- Gas block of an air-operated diaphragm valve: it joins two in-line ports across a seat. Heights are from the base, on the valve's axis.
- Panel: two M5 screws from below, at (9, 9) and (-9, -9).
- Ports: 3.175 mm tube, twin-ferrule nuts with 5/16-20 thread. Passages of 2.5 mm² at least.
- Seat: plastic ring, 3.44 bore, 7.84 outside, underside at 15, face at 16.35 to 16.53. The shut valve presses on it with 35 MPa, more than the plastic bears unsupported.
- Foil diaphragms, 16.4 across: rim underside at 16, pressed by a flat ring 14.5 to 15.1 across with 11 kN. They must seal metal to metal.
- Bonnet above: 16.4 mm nose, then a 20 mm flange from 18.2 that must not touch.
- Nut: M22 x 1, lower end at 21, hexagon from 29.
- The space round the flange needs a leak-test outlet.
- Pure gas or vacuum, 13 MPa; 2,000 a year.

The block carries pure gas and thin threaded stubs, so it is 316L cold-drawn bar: milled 28 mm square, with stubs and bowl turned, then polished and passivated.

The gas bores are straight drillings. The inlet runs to the axis and meets a 2.4 mm riser inside the seat. A ring channel, 9 to 13.8 mm across, collects the gas, and a 2.3 mm hole 5.7 mm off the axis drops to the outlet. The outlet drill's point stops 2.6 mm short of the riser.

The rim seals on a bead 0.3 mm wide. On its 14 mm², 11 kN gives 790 MPa, enough to coin the steel to the foil. The shelf lies at 17.7, 0.5 mm under the flange, so the bead takes the full load.

The seat's groove has a wall on each side, and the outer one is staked 0.2 mm inward over the ring. A 1.2 mm hole in the back is the leak-test outlet. An engraved arrow shows the flow.

The model, in build123d:

```python
"""Body."""

from math import radians, sqrt, tan
from build123d import *

BREAK = 0.3  # broken edges
PITCH = 1  # of the M22 thread
RELIEF_W = 2  # thread reliefs
BODY_W, BODY_H, BODY_TOP_D = 28, 28, 30
MOUNT_D, MOUNT_AT = 5, 9
MOUNT_DRILL, MOUNT_THREAD, MOUNT_DEPTH = 4.2, 6, 8  # drill's diameter, thread's depth, drill's depth
PORT_Z, PORT_D = 11, 2.3
INLET_D = 2.4  # rises inside the seat
BEAD_Z, BEAD_ID, BEAD_W, BEAD_FLANK = 16, 14.5, 0.3, 30  # the seal to the room: 11 kN on 14 mm2 coins it to the diaphragm
POCKET_D, POCKET_H, POCKET_LEAD = 16.5, 1.7, 0.5  # centres diaphragms and bonnet
CHANNEL_Z, CHANNEL_ID, CHANNEL_D = 14.8, 9, 13.8  # ring channel round the seat
LIP_BEND, LIP_IN = 0.6, 0.2  # the outer wall of the seat's groove is staked over
OUTLET_X = (CHANNEL_D + CHANNEL_ID) / 4
BLEED_D, BLEED_Z = 1.2, 19  # leak test port in the back face
ARROW_Z, ARROW_L, ARROW_W, ARROW_HEAD, ARROW_SPAN = 9, 9, 1.5, 2.2, 3.4  # way of the flow, on the front face
ARROW_LINE, ARROW_DEPTH = 0.2, 0.1  # engraved, not laser-marked
TUBE_D, TUBE_DEPTH = 3.25, 12.7
STUB_THREAD = 7.94
STUB_END, STUB_THREAD_L = 23.8, 5
NECK_D, NECK_FILLET = 6.35, 0.4
CONE_D, CONE_ANGLE = 4.9, 20
TUBE_NUT_END = 30.4
SEAT_Z, SEAT_ID, SEAT_D, SEAT_PROUD = 15, 3.4, 7.8, 0.2
SHUT_H = 0.3
BUTTON_R = 30
NUT_THREAD = 22


def sag(d):
    """Rise, at that diameter, of the button's face: the shallow dome that presses the foils onto the seat."""
    return BUTTON_R - sqrt(BUTTON_R ** 2 - d ** 2 / 4)


BEAD_D = BEAD_ID + 2 * BEAD_W
FLANK_SLOPE = tan(radians(BEAD_FLANK))
SEAT_FACE_D = SEAT_D - 2 * LIP_IN
LIP_Z, WALL_Z = (BEAD_Z + SHUT_H + sag(d) - SEAT_PROUD for d in (SEAT_FACE_D, SEAT_ID))
SHELF_Z = BEAD_Z + POCKET_H
CONE_SLOPE = tan(radians(CONE_ANGLE))
CONE_L = (CONE_D - TUBE_D) / 2 / CONE_SLOPE
OUTLET_END = OUTLET_X - PORT_D / 2 - BREAK
UP = (Align.CENTER, Align.CENTER, Align.MIN)
DOWN = (Align.CENTER, Align.CENTER, Align.MAX)
CUT = Mode.SUBTRACT


def section(*corners):
    """Half section of a turned shape, from (diameter, height) corners."""
    return Face(Wire.make_polygon([(d / 2, 0, z) for d, z in corners]))


def rim(piece, d, z):
    """The circular edge of that diameter at that height."""
    return [e for e in piece.edges().filter_by(GeomType.CIRCLE) if abs(2 * e.radius - d) < 1e-3 and (e.arc_center - Vector(0, 0, z)).length < 1e-3]


def point(d, angle=140):
    """Height of a drill's point."""
    return d / 2 / tan(radians(angle / 2))


def drilled(d, depth, angle=140):
    """A drilled hole that enters at the origin and runs toward -Z."""
    return Solid.revolve(section((0, 0), (d, 0), (d, -depth), (0, -depth - point(d, angle))), 360, Axis.Z)


def relief(thread, inside=False):
    """Diameter of a fine thread's relief groove."""
    return thread + 0.3 * PITCH if inside else thread - 1.5 * PITCH


def port(side, x=0):
    """Plane across the inlet (-1) or outlet (1), x from the valve's axis, with Z pointing outward."""
    return Plane((side * x, 0, PORT_Z), x_dir=(0, 0, 1), z_dir=(side, 0, 0))


def make_stub():
    face, start, lead = BODY_W / 2, STUB_END - STUB_THREAD_L, (STUB_THREAD - NECK_D) / 2
    socket = TUBE_NUT_END - TUBE_DEPTH
    with BuildPart() as stub:
        revolve(section((0, face - 1), (2 * NECK_D, face - 1), (2 * NECK_D, face), (NECK_D, face), (NECK_D, start - lead), (STUB_THREAD, start),
                        (STUB_THREAD, STUB_END - lead), (NECK_D, STUB_END), (0, STUB_END)), Axis.Z)
        fillet(rim(stub, NECK_D, face), NECK_FILLET)
        revolve(section((0, STUB_END), (CONE_D, STUB_END), (TUBE_D, STUB_END - CONE_L), (TUBE_D, socket), (0, socket)), Axis.Z, mode=CUT)
    return stub.part


BEAD_OUTLINE = [(POCKET_D, BEAD_Z - (POCKET_D - BEAD_D) / 2 * FLANK_SLOPE), (BEAD_D, BEAD_Z), (BEAD_ID, BEAD_Z), (CHANNEL_D, BEAD_Z - (BEAD_ID - CHANNEL_D) / 2 * FLANK_SLOPE)]
ARROW_HALF = [(-ARROW_L / 2, ARROW_W / 2), (ARROW_L / 2 - ARROW_HEAD, ARROW_W / 2), (ARROW_L / 2 - ARROW_HEAD, ARROW_SPAN / 2)]
ARROW = [*ARROW_HALF, (ARROW_L / 2, 0), *((x, -y) for x, y in ARROW_HALF[::-1])]
staked = True

lean = 2 * LIP_IN * staked
stub = make_stub()
with BuildPart() as body:
    Box(BODY_W, BODY_W, BODY_H, align=UP)
    chamfer(body.edges().filter_by(Axis.Z) + body.edges().group_by(Axis.Z)[0], BREAK)
    Cone(BODY_TOP_D / 2 + BODY_H, BODY_TOP_D / 2, BODY_H, align=UP, mode=Mode.INTERSECT)
    with Locations(port(-1), port(1)):
        add(stub)
    # seat groove, lip, ring channel, bead, pocket, thread relief and thread
    revolve(section((0, WALL_Z), (SEAT_ID, WALL_Z), (SEAT_ID, SEAT_Z), (SEAT_D, SEAT_Z), (SEAT_D, LIP_Z - LIP_BEND), (SEAT_D - lean, LIP_Z),
                    (CHANNEL_ID - lean, LIP_Z), (CHANNEL_ID, LIP_Z - LIP_BEND), (CHANNEL_ID, CHANNEL_Z), (CHANNEL_D, CHANNEL_Z), *BEAD_OUTLINE[::-1],
                    (POCKET_D, SHELF_Z - POCKET_LEAD), (POCKET_D + 2 * POCKET_LEAD, SHELF_Z), (relief(NUT_THREAD, True), SHELF_Z),
                    (relief(NUT_THREAD, True), SHELF_Z + RELIEF_W), (NUT_THREAD, SHELF_Z + RELIEF_W), (NUT_THREAD, BODY_H), (0, BODY_H)), Axis.Z, mode=CUT)
    with Locations((0, 0, WALL_Z)):
        add(drilled(INLET_D, WALL_Z - PORT_Z + PORT_D / 2), mode=CUT)
    with Locations((OUTLET_X, 0, CHANNEL_Z)):
        add(drilled(PORT_D, CHANNEL_Z - PORT_Z), mode=CUT)
    with Locations(port(-1, STUB_END)):
        add(drilled(PORT_D, STUB_END), mode=CUT)
    with Locations(port(1, STUB_END)):
        add(drilled(PORT_D, STUB_END - OUTLET_END), mode=CUT)
    with Locations(Plane((0, BODY_W / 2, BLEED_Z), z_dir=(0, 1, 0))):
        Cylinder(BLEED_D / 2, BODY_W / 4, align=DOWN, mode=CUT)
    with Locations(*[Plane((s * MOUNT_AT, s * MOUNT_AT, 0), z_dir=(0, 0, -1)) for s in (-1, 1)]):
        add(drilled(MOUNT_DRILL, MOUNT_DEPTH), mode=CUT)
        Cylinder(MOUNT_D / 2, MOUNT_THREAD, align=DOWN, mode=CUT)
    with BuildSketch(Plane((0, -BODY_W / 2, ARROW_Z), x_dir=(1, 0, 0), z_dir=(0, -1, 0))):
        arrow = Polygon(*ARROW[::-1], align=None, mode=Mode.PRIVATE)
        offset(arrow, ARROW_LINE / 2, mode=Mode.ADD)
        offset(arrow, -ARROW_LINE / 2, mode=CUT)
    extrude(amount=-ARROW_DEPTH, mode=CUT)

result = body.part
```
